On a toy quadcopter, propellers are spares that users change. This piece joins an anticlockwise propeller to its rotor shaft. Heights are in mm from the shaft's top end.

- Shaft: 1.4 across, from -5.8 to 0, with a fine straight knurl whose crests stand 0.04 proud. A bearing's face lies at -5.8, and the piece must end 0.2 above it when the shaft bottoms.
- Propeller: rests on a shoulder at 2.8. Its socket is 3.32 square, with corners cut to 4.02 across, and ends at 5.5. The hub's skirt leaves a room of 6.5 across below the shoulder.
- Screw: 1.4 x 4 from above, its head seated at 6.4. It should carry no torque.
- Clockwise propellers have a 4.02 round socket with two flats 2.92 apart. They must not go on.
- Torque: 6 mN m, 18 in a strike.
- 200,000 a year.

The piece must hold a press fit and a thread that is undone now and then. Acetal is tough and springy enough for both, and moulding suits the number.

From below, a bore of 1.34 mm takes the 1.4 mm shaft with 0.06 mm of interference, or 0.14 mm over the knurl's crests, which bite into the acetal. It is 5.6 mm deep, so when the shaft meets its floor the lower end stands 0.2 mm above the bearing. The neck round it is 4.0 to 4.2 mm across, which leaves a wall of about 1.3 mm to hold the press.

Above the shoulder stands a spigot 3.2 mm square, rounded to 3.9 mm at the corners and 2.6 mm high. It has 0.12 mm of play in its own socket, and is too wide for the 2.92 mm between the other socket's flats. The square turns the propeller, so the screw only holds it down.

The screw's hole is 3.6 mm deep and takes 3 mm of the screw. It stops 1.8 mm above the shaft's bore, so neither weakens the other.

CAD program (build123d, mm):

```python
"""Square seat. Heights here are from the soles of the craft's feet: the shaft's top end, the brief's zero, lies at 49.8."""

import math
from functools import cache
from build123d import *

WALL = 0.9
PIN_DRAFT = math.tan(math.radians(0.6))
PRESS = 0.06
CUT = Mode.SUBTRACT
PILOT = 1.1
PILOT_DEPTH = 3.6
DECK = 18
BUSH_FLANGE = (4, 0.5)
BUSH_Z, END_PLAY = (DECK - WALL, 43.5), 0.2  # the shoulders on which the flanges sit; the play beyond each flange
GEAR_HUB_TOP = BUSH_Z[0] - BUSH_FLANGE[1] - END_PLAY
SHAFT_ENDS = (1.6, 1.4)
SHAFT_Z = (13.2, 49.8)
JOURNAL_Z = (GEAR_HUB_TOP - 0.1, BUSH_Z[1] + BUSH_FLANGE[1])
NECK_D = 4.1
NECK_Z = (JOURNAL_Z[1] + END_PLAY, 52.6)
DRIVE_D = 3.9
DRIVE_TOP = 55.2
DRIVE_SQUARE = (3.2, 3.2)


def shrunk(points, d):
    """The polygon with every side moved inward by d."""
    sides = list(zip(points, [*points[1:], points[0]]))
    turn = math.copysign(1, sum(a[0] * b[1] - b[0] * a[1] for a, b in sides))
    normals = [Vector(a[1] - b[1], b[0] - a[0]).normalized() * turn for a, b in sides]
    moves = [(m + n) * (d / (1 + m.dot(n))) for m, n in zip([normals[-1], *normals], normals)]
    return [(p[0] + move.X, p[1] + move.Y) for p, move in zip(points, moves)]


def rectangle(x0, x1, y0, y1):
    return [(x0, y0), (x1, y0), (x1, y1), (x0, y1)]


def tiers(points, *levels):
    """A solid through a polygon at several (height, inset)."""
    return Solid.make_loft([Wire.make_polygon([(*p, z) for p in shrunk(points, d)]) for z, d in levels], ruled=True)


def rib(points, root, tip, draft=PIN_DRAFT):
    """A drafted prism that has its size at the tip. Cut away, it is a pocket whose floor is the tip."""
    return tiers(points, (root, -draft * abs(tip - root)), (tip, 0))


def turned(profile, x=0, y=0):
    """A round solid about an upright axis through (radius, height) points."""
    points = [(0, profile[0][1]), *profile, (0, profile[-1][1])]
    return Solid.revolve(Face(Wire.make_polygon([(x + r, y, z) for r, z in points])), 360, Axis((x, y, 0), (0, 0, 1)))


def peg(x, y, root, tip, d, draft=PIN_DRAFT):
    """A drafted pin of diameter d at its tip. Cut away, it is a cored hole whose floor is the tip."""
    return turned([(d / 2 + draft * abs(tip - root), root), (d / 2, tip)], x, y)


def bore(x, y, mouth, floor, d, lead=0.3):
    """A seat without draft, with a lead-in at its mouth."""
    way = math.copysign(1, floor - mouth)
    return turned([(d / 2 + lead * 0.7, mouth), (d / 2, mouth + way * lead), (d / 2, floor)], x, y)


def pilot(x, y, mouth, way, d=PILOT, depth=PILOT_DEPTH):
    return bore(x, y, mouth, mouth + way * depth, d, 0.25)


def spigot(flats, root, tip, play=0):
    """The round spigot with flats that turns the propeller, so that the screw carries no torque."""
    x, y = ((side + play) / 2 for side in flats)
    return peg(0, 0, root, tip, DRIVE_D + play) & rib(rectangle(-x, x, -y, y), root, tip)


def propeller_seat(flats):
    """It is pressed on until the shaft meets its bore's floor: the shaft's length sets the end play."""
    with BuildPart() as seat:
        add(peg(0, 0, NECK_Z[1], NECK_Z[0], NECK_D - 0.1))
        add(spigot(flats, NECK_Z[1], DRIVE_TOP))
        add([bore(0, 0, NECK_Z[0], SHAFT_Z[1], SHAFT_ENDS[1] - PRESS), pilot(0, 0, DRIVE_TOP, -1)], mode=CUT)
    return seat.part


@cache
def make_square_seat():
    return propeller_seat(DRIVE_SQUARE)


result = make_square_seat()
```
